Joins a leg frame to a standing cabinet so that the legs can be taken off. Origin: the centre of the outer leg tube; x inward, z up.

Two steel tubes, 25 by 2 mm, end square on the part's outer face at (0, 0) and (81, 0), and are welded there. Behind it lies a 6 mm steel web with M6 threads at (-9, 32), (93, 32), (29, -14) and (52, -14). The cabinet's floor is 47 mm up; there is room from x = -23 to 118 and down to z = -31.

The full cabinet weighs 45 kg, so each frame carries about 220 N. It acts up to 171 mm out from the part's face, which makes 38 N m, and midway between the frame's two castors, at x = 163, which also twists the part in its own plane. The frame is coated after welding, in an oven. We build 120 a year.

A flat plate is enough: 5 mm S235, laser cut and tumbled, 125 by 65.5 mm with 6 mm corners. It welds to the tubes without trouble and is powder coated with them.

The floor's push on the castors presses the plate's top against the web and pulls its bottom away. The lower screws therefore work: 38 N m over the 55 mm up to the top edge is about 690 N, or 345 N each. They sit 20 mm from the nearest tube, so a 30 mm strip of plate bends with 345 N × 20 mm ÷ 125 mm³ = 55 MPa. The load stands inward of both tubes, so the inner tube pulls harder than the outer one. Even if one lower screw took the whole 690 N, the strip would see 110 MPa, under half of the 235 MPa at which S235 yields.

The load also lies 122 mm inward of the screws' middle and twists the plate on the web with 220 N × 122 mm = 27 N m. The farthest screw takes about 200 N of that across its shank, and 55 N of the weight, which is little for an M6.

The 6.6 mm screw holes match the web's threads, and every screw head keeps about 14 mm from the tubes, clear of weld and driver. Two more 6.6 mm holes lie behind the tubes. They let hot air out of the closed tubes during welding and in the oven.

CAD program (build123d, mm):

```python
"""Leg plate, drawn flat in the cabinet's coordinates: the outer tube's centre is at (-163, 400), x runs inward, y is the brief's z, and the tubes stand on the face at z = 5."""

from build123d import *

CLEAR = {3: 3.4, 4: 4.5, 5: 5.5, 6: 6.6, 8: 9.0}
LEG_X = 163
BRACE_X = 82
LEG_Z = 400
FLOOR_Z = 450
FLOOR_T = 2.5
WEB_Y = 185
WEB_Z = 376
LEG_ROOT = 190
LEG_BOLTS = [(-172, 432), (-70, 432), (-134, 386), (-111, 386)]


def at_z(z):
    return Plane.XY.offset(z)


def pad(plane, shape, height, at=((0, 0),), mode=Mode.ADD):
    """Extrudes a sketch from a plane, at each of these points."""
    for u, v in at:
        extrude(plane * Pos(u, v) * shape, amount=height, dir=plane.z_dir, mode=mode)


def pocket(plane, shape, depth, at=((0, 0),)):
    """Cuts a sketch into the face that lies on a plane."""
    pad(plane, shape, -depth, at, Mode.SUBTRACT)


def disc(d, bore=0):
    with BuildSketch() as shape:
        Circle(d / 2)
        if bore:
            Circle(bore / 2, mode=Mode.SUBTRACT)
    return shape.sketch


def oblong(width, height, radius=0):
    with BuildSketch() as shape:
        RectangleRounded(width, height, radius) if radius else Rectangle(width, height)
    return shape.sketch


def span(u0, u1, v0, v1, radius=0):
    return Pos((u0 + u1) / 2, (v0 + v1) / 2) * oblong(abs(u1 - u0), abs(v1 - v0), radius)


def drill(plane, d, depth, at=((0, 0),)):
    pocket(plane, disc(d), depth, at)


FLOOR_UNDER = FLOOR_Z - FLOOR_T

with BuildPart() as plate:
    pad(Plane.XY, span(-LEG_X - 21, -BRACE_X + 23, WEB_Z, FLOOR_UNDER - 6, 6), LEG_ROOT - WEB_Y)
    drill(at_z(LEG_ROOT - WEB_Y), CLEAR[6], LEG_ROOT - WEB_Y, LEG_BOLTS + [(-LEG_X, LEG_Z), (-BRACE_X, LEG_Z)])  # the last two vent the tubes

result = plate.part
```
